- Four of these hold a steel deck above the chassis of a wheeled robot. The deck carries the lift's screw and motor.
- The chassis plate's top is at z = 0 and the deck's underside at z = 133. Both plates are 5 mm thick.
- On the post's axis each plate has a 5.5 mm hole; the deck's is countersunk, because its top must stay flush.
- The lift's peak thrust is 2,100 N. Count on these four alone to carry it: 525 N each, in line with the post.
- Cables and boxes stand close by: keep within 15 mm of the axis.
- The deck must come off for service.
- Dry indoor use, inside a cover. 120 a year.

This is a spacer with a thread at each end, so it should cost little more than the bar it is cut from. I take 16 mm round 6061, face it to 133 mm, chamfer both ends by 0.5 mm and tap them. The outside stays as drawn.

The load hardly matters. At a tapped end 525 N acts on about 181 mm², which is 2.9 MPa. The diameter comes from the joint instead: 16 mm leaves 5.5 mm of metal round an M5 thread and a broad seat under the plates, and it stays well inside the 15 mm radius.

Each end has M5 thread 14 mm deep. A 16 mm screw through a 5 mm plate enters 11 mm, over twice its diameter, which suits aluminium and leaves room below the tip. With separate threads at the two ends, the deck's screws come out from above while the post stays on the chassis.

CAD program (CadQuery, mm):

```python
"""Deck post."""

import cadquery as cq

PITCH = {2: 0.4, 2.5: 0.45, 3: 0.5, 4: 0.7, 5: 0.8, 6: 1, 8: 1, 10: 1.5, 12: 1}
LEAD_IN = 0.5  # chamfer on the outer edge of each end
CHASSIS_Z = 65
PLATE_T = 5
FLOOR_Z = CHASSIS_Z + PLATE_T
DECK_TOP = 208
POST_D = 16
POST_L = DECK_TOP - PLATE_T - FLOOR_Z


def tapped(body, face, m, depth):
    """Drills a hole in the middle of an end face, with a thread of size m that is as deep as depth says."""
    return (
        body.faces(face)
        .workplane(origin=(0, 0, 0))
        .cboreHole(round(m - PITCH[m], 2), m, depth, depth + 3 * PITCH[m])
    )


length = POST_L

part = (
    cq.Workplane("XY")
    .circle(POST_D / 2)
    .extrude(length)
    .faces("<Z or >Z")
    .edges()
    .chamfer(LEAD_IN)
)
part = tapped(part, "<Z", 5, 14)
part = tapped(part, ">Z", 5, 14)

result = part
```
